A round display pedestal needs the upright band that closes the gap between its low outer wings and the deck above, and that reads as one more step. Heights count from the top of the steel floor plate, radii from the pedestal's axis. The wings end at radius 155.4, 13 mm up; the deck's rim hangs down to 33 mm with an inner radius of 164, and stands on its own feet, so the band carries only itself. The plate offers four 3.4 mm holes at radius 148, at 25° and 110° to each side of the front. Table bolts of M6 may rise 10 mm through the plate at radius 150, at front, rear and both sides. At the rear, air and leads pass to a panel through a zone 130 mm wide, from 6 to 33 mm up. Indoors; 50 a year.

The band has to hide a gap, pass air at the rear and leave the table bolts free; strength hardly matters. I print it from PA12 powder in one ring and paint it.

The wall is 3 mm thick with an outer radius of 155, which leaves 0.4 mm to the wings. It is 39 mm high, so its top edge tucks 6 mm up behind the deck's rim and no light shows through. A ledge out to radius 165, between 18 and 25 mm up, makes the visible step.

The rear window is 136 mm wide and runs from 5 to 34 mm up; the strips left above and below keep the ring closed. Four bosses, 10 mm across and high, take M3 inserts from below, so no screw shows. Pockets of 7 mm diameter and 10 mm height clear the bolts, which would otherwise run into the wall.

The part in CadQuery (millimetres):

```python
"""Middle tier. Heights here count from the table, 9 mm below the top of the floor plate; the front looks to -y."""

import math
import cadquery as cq

WALL = 3
FOOT_H = 4
FLOOR_T = 5
FLOOR = FOOT_H + FLOOR_T  # top of the floor plate
TABLE_PCD, TABLE_ANGLES = 300, (0, 90, 180, 270)  # four M6 for bolting it to a table
TABLE_BOLT_ROOM = (7, 10)  # diameter and height of the room for a bolt's end above the floor plate
TIER_R = 155
LIP_R = 165
LIP_Z = (27, 33)
BAY_HALF = 68


def polar(r, angle):
    return (r * math.sin(math.radians(angle)), -r * math.cos(math.radians(angle)))


TIER_SCREWS = [(148, a) for a in (-110, -25, 25, 110)]
SIDES = (1, -1)  # toward +x and toward -x


def notch(r1, r2, a1, a2):
    """An upright prism between two radii and two angles."""
    middle = (a1 + a2) / 2
    return (
        cq.Workplane("XY")
        .moveTo(*polar(r1, a1))
        .lineTo(*polar(r2, a1))
        .threePointArc(polar(r2, middle), polar(r2, a2))
        .lineTo(*polar(r1, a2))
        .threePointArc(polar(r1, middle), polar(r1, a1))
        .close()
        .extrude(100)
    )


def rods(places, d, height):
    """Upright cylinders that stand on the floor plate."""
    return cq.Workplane("XY", origin=(0, 0, FLOOR)).pushPoints(places).circle(d / 2).extrude(height)


TABLE_HOLES = [polar(TABLE_PCD / 2, a) for a in TABLE_ANGLES]

low, high = LIP_Z
tier = (
    cq.Workplane("YZ")
    .polyline([
        (TIER_R - WALL, FLOOR),
        (TIER_R, FLOOR),
        (TIER_R, low),
        (LIP_R - 1, low),
        (LIP_R, low + 1),
        (LIP_R, high - 2),
        (LIP_R - 2, high),
        (TIER_R, high + 1),
        (TIER_R, 48),
        (TIER_R - WALL, 48),
    ])
    .close()
    .revolve(360, (0, 0, 0), (0, 1, 0))
)

# way for air and leads
bay = (
    cq.Workplane("XY")
    .box(2 * BAY_HALF, 100, 43 - (FLOOR + 5), centered=(True, False, False))
    .translate((0, 100, FLOOR + 5))
)
tier = tier.cut(bay)

for side in SIDES:
    for a in (80, 86):
        tier = tier.cut(notch(LIP_R - 3, LIP_R + 2, side * a, side * (a + 1)))

tier = tier.cut(rods(TABLE_HOLES, *TABLE_BOLT_ROOM))

# bosses, each with the hole for an M3 insert
screws = [polar(*p) for p in TIER_SCREWS]
tier = tier.union(rods(screws, 10, 10)).cut(rods(screws, 4, 7))

result = tier
```
